This shaft centres the rotor of a flooded boat motor and holds it in place. The propeller is screwed to the rotor, so drive torque does not pass through the shaft. It turns at up to 4,000 rpm in sea water.

Zero is the front thrust face of the forward bearing; positive is aft. The plastic bearings run from 0 to 8.5 mm and from 26.5 to 35 mm, and their bores measure 4.95 mm once fitted. The rotor's hub is of 316 stainless steel, bored 5.00 mm from 35 to 41.5 mm. Behind it is a pocket 7.6 mm across and 3 mm deep.

Ahead of the forward bearing a collar 6 mm long sits with 0.3 mm of end play, locked by one radial M3 screw at its middle. The room there ends at −11.5 mm.

Going ahead, the rotor pushes directly on the aft bearing. Going astern, 30 N pulls the rotor aft, and the shaft must pass this to the collar. 100 a year.

Of the thrust, only the astern load runs through the shaft, so I follow that path. The rotor is bonded on, but I do not trust 30 N to the bond alone. A head 7 mm across and 1.5 mm thick stands behind the hub and takes the load at 30 / 18.8 mm² = 1.6 MPa.

At the other end the collar's screw drops into a groove 3.15 mm wide, turned down to 4 mm and centred at −3.3 mm. The screw bears on the groove's side, so the collar cannot creep. The groove is the weakest section, and it carries 30 / 12.6 mm² = 2.4 MPa.

The journal is 4.86 mm, which leaves 0.09 mm for a film of water in the fitted bearings. The rotor's seat is 4.99 mm, so that it slides into the hub until the head meets it, and it is set there in retaining compound with its activator. The head carries the thrust, so the compound need only keep shaft and rotor together. Any surplus is wiped off the journal, and the compound cures before the shaft enters the bearings. The seat starts just inside the hub, so the thicker part never touches a bearing. A press fit would be too heavy: in a thick steel hub, 0.03 mm comes to 193,000 × 0.03 / 5 / 2 = 580 MPa, against a yield of about 205 MPa for 316, and stainless on stainless would gall and could jam before the head meets the hub. These figures are the pressure between shaft and hub; with the hoop tension it raises, the hub's bore yields from about 205 / √3 = 118 MPa, so even a 0.01 mm press, at 190 MPa, is too much.

It is turned from 316 for sea water, with journal, seat and groove in one chucking so that they run true to each other.

The model, in FreeCAD:

```python
"""Propeller shaft. z runs aft; the brief's zero, the forward bearing's front thrust face, is at z = -14.5."""

import FreeCAD as App
import Part
from FreeCAD import Vector

BASE_L = 13
TUBE_END = 19
BUSH_FLANGE_T = 1.5
SHAFT_D, SHAFT_PLAY, SEAT_PLAY, SHAFT_HEAD = 5, 0.14, 0.01, (7, 1.5)  # pressing the sleeves in takes 0.05 of the shaft's play; retaining compound fills the seat's
SHAFT_FRONT, SHAFT_GROOVE = -23, (4, 3.15)
END_PLAY = 0.3
COLLAR_L = 6
ROTOR_PLATE = (22, 27)
ROTOR_BOSS_Z = TUBE_END + BUSH_FLANGE_T
COLLAR_Z = -BASE_L - BUSH_FLANGE_T - END_PLAY - COLLAR_L / 2


def profile(*points):
    """A half section (radius, z), to be revolved about Z."""
    corners = [Vector(x, 0, z) for x, z in points]
    return Part.Face(Part.makePolygon(corners + corners[:1]))


r, seat, head = (SHAFT_D - SHAFT_PLAY) / 2, (SHAFT_D - SEAT_PLAY) / 2, SHAFT_HEAD[0] / 2
root, half, back = SHAFT_GROOVE[0] / 2, SHAFT_GROOVE[1] / 2, ROTOR_PLATE[1] + SHAFT_HEAD[1]
section = profile((0, SHAFT_FRONT), (r - 0.4, SHAFT_FRONT), (r, SHAFT_FRONT + 0.4), (r, COLLAR_Z - half), (root, COLLAR_Z - half), (root, COLLAR_Z + half), (r, COLLAR_Z + half),
                  (r, ROTOR_BOSS_Z + 0.2), (seat, ROTOR_BOSS_Z + 0.7), (seat, ROTOR_PLATE[1]), (head, ROTOR_PLATE[1]), (head, back), (0, back))
shaft = section.revolve(Vector(0, 0, 0), Vector(0, 0, 1), 360)

result = shaft
Part.show(result)
```
